Design the level member of an arch that carries a robot's water cannon over its hose reel. Distances run forward from the rear post's axis.

- Posts: aluminium box of 80 mm fore and aft by 50 across, with 3 mm walls, at 0 and 780.
- The cannon, about 20 kg, stands on top at 405. Its recoil is 280 N in any level direction, 320 mm above the top face.
- A 33.7 mm water pipe passes straight down through at 405.
- Cables and two 6 mm tubes run along it and need shelter. They leave upward at −20, 275, 302 and 329, and downward at 340 and 480. Fittings there need 20 mm holes.
- Spray, heat and knocks from debris.
- 20 a year.

Cables need shelter and the posts are box already, so the beam is the same 80 × 50 × 3 box in 6063-T6, set with its 80 mm side upright. The ends are sawn at 45 degrees to meet mitred posts. That closes the corners and gives a weld round the full section. The top wall is 860 mm long, the lower one 700.

Recoil makes 280 × 0.36 = 101 N m about the beam's middle. The weakest place is at the water pipe, where a 36 mm hole goes through both walls. About 8,200 mm³ of section modulus remains there, so even the whole moment gives only 12 MPa. Sideways recoil twists the box with less than 5 MPa of shear between the holes.

The six 20 mm holes pierce one wall each, four on top and two below. The three close together on top keep 7 mm of metal between them. Sawing and drilling need no tooling, and the profile is bought from stock.

The part in OpenSCAD (millimetres):

```openscad
// Arch beam. Along Z from the middle of the rear post; +x is up.

$fn = 96;
eps = 0.01;

REEL_Y = 450;
BOX = [80, 50];
BOX_WALL = 3;
BOX_CORNER = 4;
REAR_POST_Y = 45;
FRONT_POST_Y = 825;
ROOF_SOCKET_YS = [320, 347, 374];
RISER_HOLE = 36;
VALVE_CABLE_Y = 385;
SPRINKLER_TUBE_Y = 525;
TUBE_HOLE = 20;
ANTENNA_Y = 25;

module rounded_rectangle(size, r) {
    offset(r = r)
        square([size[0] - 2 * r, size[1] - 2 * r], center = true);
}

// Box section along Z; a mitred end leaves the +x wall longest.
module box_section(length, mitres) {
    x = BOX[0] / 2;
    start = x * mitres[0];
    end = x * mitres[1];
    intersection() {
        translate([0, 0, -x - eps])
            linear_extrude(length + 2 * x + 2 * eps)
                difference() {
                    rounded_rectangle(BOX, BOX_CORNER);
                    rounded_rectangle([BOX[0] - 2 * BOX_WALL, BOX[1] - 2 * BOX_WALL], BOX_CORNER - BOX_WALL);
                }
        rotate([90, 0, 0])
            linear_extrude(2 * BOX[1], center = true)
                polygon([[-x, start], [x, -start], [x, length + end], [-x, length - end]]);
    }
}

// Looks out of the arch beam's top (1) or underside (-1).
module beam_wall(side, y) {
    translate([side * BOX[0] / 2, 0, y - REAR_POST_Y])
        rotate([0, side * 90, 0])
            children();
}

module hole(r, depth) {
    translate([0, 0, -depth])
        cylinder(r = r, h = depth + eps);
}

// for cables and tubes
module tube_hole() {
    hole(TUBE_HOLE / 2, 2 * BOX_WALL);
}

difference() {
    box_section(FRONT_POST_Y - REAR_POST_Y, [1, 1]);
    beam_wall(1, REEL_Y)
        hole(RISER_HOLE / 2, BOX[0] + eps);
    for (y = concat([ANTENNA_Y], ROOF_SOCKET_YS))
        beam_wall(1, y) tube_hole();
    for (y = [VALVE_CABLE_Y, SPRINKLER_TUBE_Y])
        beam_wall(-1, y) tube_hole();
}
```
